This cover closes the upper half of a flooded hull from station 1,471 to 2,526 mm behind the nose. From radius 365 at 1,420 the hull follows arcs of 3,420 mm (for 6 degrees) and 1,980 mm into a 23 degree cone, then a 300 mm flare to radius 131. Shoulder screws with 5 mm shanks hold each side 11 mm above mid-plane at 1,495, 1,715, 1,930, 2,140 and 2,330, and 9 degrees up at 2,497. Through the skin stand a 64 mm beacon at 1,672, an 88 mm mast at 1,756, an 18 mm bail reaching back to 1,510, and 16 mm struts at crown and sides from 2,358 aft. Water loads it with about 2 kPa. At depth plastics shrink 0.66% against the titanium frame; in the sun they grow 0.2%. We need two a year.

Since the hull floods, the cover only keeps its shape against 2 kPa and handling. I vacuum-form it from ABS, 3.5 mm thick, over a simple tool; a half body split at its widest plane lifts straight off. The openings are routed afterwards and the outside is painted.

Shrinkage decides the holes. Only the screws at 1,715 get round 5.1 mm holes. That station lies between beacon and mast, so the skin moves just 0.3 mm there and openings of 66 and 90 mm are enough. All other screws run in slots 6 mm wide, from 8 mm long at 1,495 to 13 mm at 2,497, where the skin travels most.

The struts pass through an 18 mm slot in the crown and half-slots along both side edges. These are open aft and start at 2,350, 8 mm ahead of the struts. The end of a 22 mm wide slot, cut into the front edge, clears the bail.

CAD program (CadQuery, mm):

```python
"""Aft upper shell."""

import math
import cadquery as cq

MID_X, HULL_R = 1420, 365
CROWN_R, CROWN_ANGLE, SHOULDER_R = 3420, 6, 1980
STERN_ANGLE, FLARE_R, FLARE_ANGLE = 23, 300, 10
GIRTH_X = 1470
HULL_END = 2526
SKIN, SEAM = 3.5, 1
SHELL_SCREW_X = (1495, 1715, 1930, 2140, 2330)
SHELL_SCREW_Z = 11
EDGE_SCREW = (2497, 9)  # at the shell's free end: station, angle from the seam
FIXED_X = 1715
SHRINK = 0.0066
GROWTH = 0.002
SLOT_W = 6
SLOT_TILT = 12  # a panel's slots are cut square to the chord of its seam
SCREW_SHOULDER_D = 5
BAY = 280
SPINE_PITCH = 28
BAIL_D = 18
BAIL_SPAN = 176
BEACON_X = MID_X + BAY - SPINE_PITCH
BEACON_D = 64
MAST_X = MID_X + BAY + 2 * SPINE_PITCH
MAST_D = 88
STRUT_T = 16
STRUT_ROOT = (2358, 2440)


def sin(degrees):
    return math.sin(math.radians(degrees))


def cos(degrees):
    return math.cos(math.radians(degrees))


def slab(xs, ys, zs):
    size = [b - a for a, b in (xs, ys, zs)]
    return cq.Workplane("XY").box(*size, centered=False).translate((xs[0], ys[0], zs[0]))


def knots(inset=0):
    """Station, radius and slope at each end of the line's arcs and cones, inset from the skin."""
    line = [(MID_X, HULL_R, 0)]
    x, r = MID_X + CROWN_R * sin(CROWN_ANGLE), HULL_R - CROWN_R * (1 - cos(CROWN_ANGLE))
    line.append((x, r, -CROWN_ANGLE))
    x += SHOULDER_R * (sin(STERN_ANGLE) - sin(CROWN_ANGLE))
    r -= SHOULDER_R * (cos(CROWN_ANGLE) - cos(STERN_ANGLE))
    line.append((x, r, -STERN_ANGLE))
    end = HULL_END - FLARE_R * (sin(STERN_ANGLE) - sin(FLARE_ANGLE))
    r -= (end - x) * sin(STERN_ANGLE) / cos(STERN_ANGLE)
    line.append((end, r, -STERN_ANGLE))
    r -= FLARE_R * (cos(FLARE_ANGLE) - cos(STERN_ANGLE))
    line += [(HULL_END + s * cos(FLARE_ANGLE), r - s * sin(FLARE_ANGLE), -FLARE_ANGLE) for s in (0, 50)]
    return [(x + inset * sin(a), r - inset * cos(a), a) for x, r, a in line]


def skin(x, inset=0):
    """Radius and slope at a station."""
    points = knots(inset)
    k = next(i for i, p in enumerate(points) if p[0] > x)
    (x0, r0, a0), (x1, _, a1) = points[k - 1], points[k]
    if a0 == a1:
        return r0 + (x - x0) * sin(a0) / cos(a0), a0
    arc = (x1 - x0) / (sin(a0) - sin(a1))
    a = math.degrees(math.asin(sin(a0) - (x - x0) / arc))
    return r0 + arc * (cos(a) - cos(a0)), a


def radius(x, inset=0):
    return skin(x, inset)[0]


def meridian(profile, x0, x1, inset, way=1):
    """Draw the hull's line on from x0 to x1, or back from x1 to x0 if way is -1."""
    stations = [x0, *(p[0] for p in knots(inset) if x0 + 1 < p[0] < x1 - 1), x1][::way]
    for a, b in zip(stations, stations[1:]):
        middle, end = (a + b) / 2, (b, radius(b, inset))
        if skin((a + middle) / 2, inset)[1] == skin(middle, inset)[1]:
            profile = profile.lineTo(*end)
        else:
            profile = profile.threePointArc((middle, radius(middle, inset)), end)
    return profile


def on_skin(x, roll):
    """The point of the skin at a station, roll degrees from the crown toward -y, and its outward normal."""
    r, a = skin(x)
    out = cq.Vector(0, -sin(roll), cos(roll))
    return cq.Vector(x, 0, 0) + out * r, out * cos(a) - cq.Vector(sin(a), 0, 0)


def seam_point(x, side, z):
    """The point of the skin beside the side seam, and its outward normal."""
    return on_skin(x, -side * math.degrees(math.acos(z / radius(x))))


def levelled(point, normal):
    """A screw beside the seam lies level, square to the hull's line in plan."""
    return point, cq.Vector(normal.x, normal.y, 0).normalized()


AFT = (GIRTH_X + SEAM, HULL_END)
STRUT_SLOT = (STRUT_ROOT[0] - 8, HULL_END + 20, STRUT_T + 2)

# the half shell, trimmed at the side seam
profile = cq.Workplane("XY").moveTo(AFT[0], radius(AFT[0]))
profile = meridian(profile, *AFT, 0).lineTo(AFT[1], radius(AFT[1], SKIN))
profile = meridian(profile, *AFT, SKIN, way=-1).close()
piece = profile.revolve(180, (0, 0, 0), (1, 0, 0))
piece = piece.cut(slab((AFT[0] - 5, AFT[1] + 5), (-HULL_R - 5, HULL_R + 5), (-5, SEAM / 2)))

# openings for the bail, the beacon and the mast
piece = piece.cut(cq.Workplane("XY").center(MID_X, 0).slot2D(BAIL_SPAN + 10, BAIL_D + 4).extrude(HULL_R + 5))
for x, d in ((BEACON_X, BEACON_D + 2), (MAST_X, MAST_D + 2)):
    piece = piece.cut(cq.Workplane("XY").center(x, 0).circle(d / 2).extrude(HULL_R + 5))

# a round hole for the fixed screw of each side, a slot for each screw that slides
for side in (-1, 1):
    along = cq.Vector(cos(SLOT_TILT), -side * sin(SLOT_TILT), 0)
    out = cq.Vector(sin(SLOT_TILT), side * cos(SLOT_TILT), 0)
    screws = [(x, *levelled(*seam_point(x, side, SHELL_SCREW_Z))) for x in SHELL_SCREW_X]
    screws.append((EDGE_SCREW[0], *on_skin(EDGE_SCREW[0], -side * (90 - EDGE_SCREW[1]))))
    for x, point, normal in screws:
        if x == FIXED_X:
            plane = cq.Plane(origin=point + normal * 2, xDir=(0, 0, 1), normal=normal)
            tool = cq.Workplane(plane).circle((SCREW_SHOULDER_D + 0.1) / 2).extrude(-(SKIN + 4))
        else:
            away = x - FIXED_X
            middle = point - normal * (SKIN / 2) + along * (away * (SHRINK - GROWTH) / 2)
            length = SLOT_W + math.ceil(abs(away) * (SHRINK + GROWTH))
            plane = cq.Plane(origin=middle, xDir=along, normal=out)
            tool = cq.Workplane(plane).slot2D(length, SLOT_W).extrude(4.5, both=True)
        piece = piece.cut(tool)

# slots for the struts
along, half = STRUT_SLOT[:2], STRUT_SLOT[2] / 2
piece = piece.cut(slab(along, (-HULL_R, HULL_R), (0, half)))
piece = piece.cut(slab(along, (-half, half), (0, HULL_R)))

result = piece
```
